A 50 mm webbing strap runs up from a ladder buckle to the foot of an elastic band, and its free tail folds back over it on the side away from the body. The tail's facing side is looped pile, 46 mm wide, and something on the strap must grip it so that the setting stays while the band is slack. From the buckle's mouth to the elastic is about 130 mm, of which the first 38 mm can be drawn into the buckle; the grip may neither enter the buckle nor touch the elastic, and 300 a year are needed for this side.

The ladder holds the strap under load, so this part has only to keep the tail lying flat and the setting unchanged when the pull is gone. Hooks facing the pile do that, and they can be peeled open by hand.

The strip starts 38 mm from the buckle's mouth, so it stays outside when the strap is drawn right in. It is 87 mm long, which ends it short of the elastic. Its width of 46 mm matches the pile and leaves 2 mm of bare webbing at each edge.

I use low moulded hook sheet, 0.5 mm thick, to keep the tail close to the strap. The corners are rounded to 3 mm, so they don't lift when the tail is peeled away. A laser cuts this outline from sheet.

The part in FreeCAD (millimetres):

```python
"""Left strap hook tape."""

import math
import FreeCAD as App
import Part
from FreeCAD import Vector

LEFT, RIGHT = SIDES = (-1, 1)
CLOTH_T = 1  # cloth, narrow webbing and heavy tape
SHELL_T = 0.5  # the face of the back, its mesh and its yoke
WEBBING_T = 1.5  # wide webbing
LIE = 0.05  # room between a strap and what it lies on
THIN_FASTENER_T = 0.5  # knitted loop velour, and low moulded hook
PAD_Y, PAD_Z, PAD_LEAN = -97, 580, 4
PAD_LINING_T, PAD_FOAM_T = 3, 6  # spacer knit and EVA
PAD_FACE_Z = CLOTH_T + PAD_LINING_T + PAD_FOAM_T
PAD_MESH_Z = PAD_FACE_Z + SHELL_T
PAD_TRIM_Z = PAD_MESH_Z + SHELL_T
PAD_TOP_Z = PAD_TRIM_Z + CLOTH_T
ANCHOR_X = 43
ANCHOR_Y = 239
CLIP_L = 63
CLIP_BAR_D = 4
CLIP_TILT = {LEFT: 3.5, RIGHT: 9.2}  # the right one stands out over the left band
BAND_L = 246
BAND_T = 2
BAND_ANGLE = 12
BAND_FROM = 15  # from the buckle's bar to the band's end
STRAP_SLANT = 2.6  # in its buckle: the loaded run arrives in the middle of its band, and the tail leaves beside it
STRAP_SEAT_R = 15
FASTENER_W, FASTENER_R = 46, 3
HOOK_FROM = 38
HOOK_L = 87
THIGH_BUCKLE_HEIGHT, THIGH_BUCKLE_BAR = 10, 4.5
THIGH_BUCKLE_PLUG, THIGH_BUCKLE_SOCKET = 27, 44
LADDER_RISE, LADDER_PLAY = 40, 1  # the slope from the end bar up to the middle bar, and the strap's play between them
THIGH_BUCKLE_TILT, THIGH_BUCKLE_ROLL, THIGH_BAR_UP = 32, 12, 8
CUFF_X, CUFF_Y, CUFF_Z = 63, -100, 304
CUFF_YAW = 7
CUFF_PITCH = 7
PANEL_CORE_T = 3
PANEL_T = 2 * CLOTH_T + PANEL_CORE_T

X, Y, Z = Vector(1, 0, 0), Vector(0, 1, 0), Vector(0, 0, 1)


def pos(x=0, y=0, z=0):
    return App.Placement(Vector(x, y, z), App.Rotation())


def rot(axis, angle):
    return App.Placement(Vector(0, 0, 0), App.Rotation(axis, angle))


class Fold:
    """A bend of a flat: it starts at the Y axis of line and turns by angle, positive toward the flat's top."""

    def __init__(self, line, angle, radius, before):
        self.line, self.angle, self.before = line, angle, before
        self.width = math.radians(abs(angle)) * radius
        self.rise = math.copysign(radius, angle)

    def carry(self, depth):
        """What takes the flat at that depth to its place."""
        turn = pos(z=self.rise) * rot(Y, -self.angle * depth / self.width) * pos(-depth, 0, -self.rise)
        return self.before * self.line * turn * self.line.inverse()


class Course:
    """How a flat lies when worn: on frame up to its first fold, then from fold to fold along +X."""

    def __init__(self, frame):
        self.frame, self.folds, self.reach, self.last = frame, [], 0, App.Placement()

    def bend(self, run, angle, radius, skew=0):
        """Straight on by run, then a bend whose line stands skew to the strap."""
        fold = Fold(pos(self.reach + run) * rot(Z, skew), angle, radius, self.last)
        self.folds.append(fold)
        self.reach += run + fold.width / math.cos(math.radians(skew))
        self.last = fold.carry(fold.width)

    def onto(self, face, radius):
        """Straight on, then the bend that lays the strap on the XY plane of face."""
        goal = (self.frame * self.last * pos(self.reach)).inverse() * face
        normal = goal.Rotation.multVec(Z)
        if normal.z < 0:
            normal = normal * -1
        angle, skew = math.copysign(math.acos(normal.z), -normal.x), math.atan(normal.y / normal.x)
        run = normal.dot(goal.Base) / normal.x - radius * math.tan(abs(angle) / 2) / math.cos(skew)
        self.bend(run, math.degrees(angle), radius, math.degrees(skew))


def threaded(frame, stations, slant=0):
    """The course of a strap round bars that lie along the frame's Y. Stations are (x, z, radius): ends have radius 0, and a bar on top of the strap a positive one."""
    runs, heads = [], []
    for (x0, z0, r0), (x1, z1, r1) in zip(stations, stations[1:]):
        run = math.sqrt((x1 - x0) ** 2 + (z1 - z0) ** 2 - (r1 - r0) ** 2)
        runs.append(run / math.cos(math.radians(slant)))
        heads.append(math.degrees(math.atan2(z1 - z0, x1 - x0) - math.atan2(r1 - r0, run)))
    course = Course(frame * pos(stations[0][0], 0, stations[0][1]) * rot(Y, -heads[0]) * rot(Z, slant))
    for run, before, after, station in zip(runs, heads, heads[1:], stations[1:]):
        radius = station[2]
        course.bend(run, (after - before) % math.copysign(360, radius), abs(radius), -slant)
    course.length = course.reach + runs[-1]
    return course


def ladder_bars():
    """x and z of the low end bar, which pinches the tail, and of the high middle bar, which the strap turns round."""
    apart = THIGH_BUCKLE_BAR + WEBBING_T + THIN_FASTENER_T + LADDER_PLAY
    slope = math.radians(LADDER_RISE)
    x, z = THIGH_BUCKLE_BAR / 2 - THIGH_BUCKLE_PLUG, (THIGH_BUCKLE_HEIGHT - THIGH_BUCKLE_BAR) / 2
    return (x, z - apart * math.sin(slope)), (x + apart * math.cos(slope), z)


def laddered(frame, slant=0):
    """The course from the tail's root on through the plug into the loaded run."""
    (end_x, end_z), (middle_x, middle_z) = ladder_bars()
    inner, mouth = (THIGH_BUCKLE_BAR + WEBBING_T) / 2 + LIE, -THIGH_BUCKLE_PLUG - 1
    outer = inner + WEBBING_T + 2 * THIN_FASTENER_T + LIE
    stations = [
        (mouth, end_z - inner, 0),
        (end_x, end_z, inner),
        (middle_x, middle_z, -inner - THIN_FASTENER_T),
        (end_x, end_z, -outer),
        (mouth, end_z - outer, 0),
    ]
    drift = threaded(frame, stations).length / 2 * math.tan(math.radians(slant))
    return threaded(frame * pos(0, -drift), stations, slant)


PAD = pos(0, PAD_Y, PAD_Z) * rot(X, 90 + PAD_LEAN)


def anchor(side):
    """On the upper buckle's top bar, in line with the anchor tab."""
    height = PAD_TOP_Z + CLOTH_T + CLIP_BAR_D / 2 + LIE
    return PAD.multVec(Vector(side * ANCHOR_X, ANCHOR_Y, height))


def clip(side):
    return App.Placement(anchor(side), App.Rotation()) * rot(X, 90) * rot(Z, -90 - side * BAND_ANGLE) * rot(Y, -CLIP_TILT[side])


def band_bar(side):
    """On the upper buckle's lower bar, in the plane of the band from that shoulder."""
    return clip(side) * pos(CLIP_L) * rot(Y, CLIP_TILT[side])


def band(side):
    return band_bar(side) * pos(BAND_FROM)


def cuff(side, roll):
    """At the top of a thigh panel, on its face."""
    return pos(side * CUFF_X, CUFF_Y, CUFF_Z) * rot(Z, -side * CUFF_YAW) * rot(X, 90 - CUFF_PITCH) * rot(Z, side * roll - 90)


def cuff_bar(side):
    return cuff(side, THIGH_BUCKLE_ROLL) * pos(-THIGH_BAR_UP, 0, -PANEL_T / 2)


def thigh_buckle(side):
    return cuff_bar(side) * rot(Y, THIGH_BUCKLE_TILT) * pos(THIGH_BUCKLE_BAR / 2 - THIGH_BUCKLE_SOCKET)


def strap_course(side):
    """An adjustment strap: from that thigh's buckle up behind the band from the other shoulder."""
    run = laddered(thigh_buckle(side), side * STRAP_SLANT)
    foot = band(-side) * pos(BAND_L, 0, -(BAND_T + WEBBING_T) / 2 - CLOTH_T - LIE)
    run.mouth = run.length
    run.onto(foot, STRAP_SEAT_R)
    return run


def patch(length, width, thickness, radius, corner):
    cloth = Part.makeBox(length, width, thickness, corner)
    upright = [e for e in cloth.Edges if e.BoundBox.XLength < 0.01 and e.BoundBox.YLength < 0.01]
    return cloth.makeFillet(radius, upright)


def bent(flat, fold, bottom, top):
    """What lies within a fold, bent: a loft through its sections. The flat is given in the frame of the fold's line."""
    count = 4 + round(fold.width / 8)
    middle = (bottom + top) / 2
    sections = []
    for k in range(count + 1):
        depth = fold.width * k / count
        across = Part.makeLine(Vector(depth, -200, middle), Vector(depth, 200, middle)).common(flat)
        ends = [v.Y for v in across.Vertexes]
        low, high = min(ends), max(ends)
        corners = [(low, bottom), (high, bottom), (high, top), (low, top), (low, bottom)]
        place = fold.carry(depth) * fold.line
        sections.append(Part.makePolygon([place.multVec(Vector(depth, y, z)) for y, z in corners]))
    return Part.makeLoft(sections, True, False, False, 8)


side = LEFT

run = strap_course(side)
bottom = -WEBBING_T / 2 - THIN_FASTENER_T
top = bottom + THIN_FASTENER_T
hooks = patch(HOOK_L, FASTENER_W, THIN_FASTENER_T, FASTENER_R, Vector(run.mouth + HOOK_FROM, -FASTENER_W / 2, bottom))

# the tape crosses only the bend that lays the strap on its band
fold = run.folds[-1]
flat = hooks.transformed(fold.line.inverse().toMatrix())
behind = flat.common(Part.makeBox(300, 400, 20, Vector(-300, -200, -10)))
ahead = flat.common(Part.makeBox(300, 400, 20, Vector(fold.width, -200, -10)))

behind = behind.Solids[0].transformed((fold.before * fold.line).toMatrix())
ahead = ahead.Solids[0].transformed((run.last * fold.line).toMatrix())
within = bent(flat, fold, bottom, top)

result = behind.fuse([within, ahead], 1e-3)
Part.show(result)
```
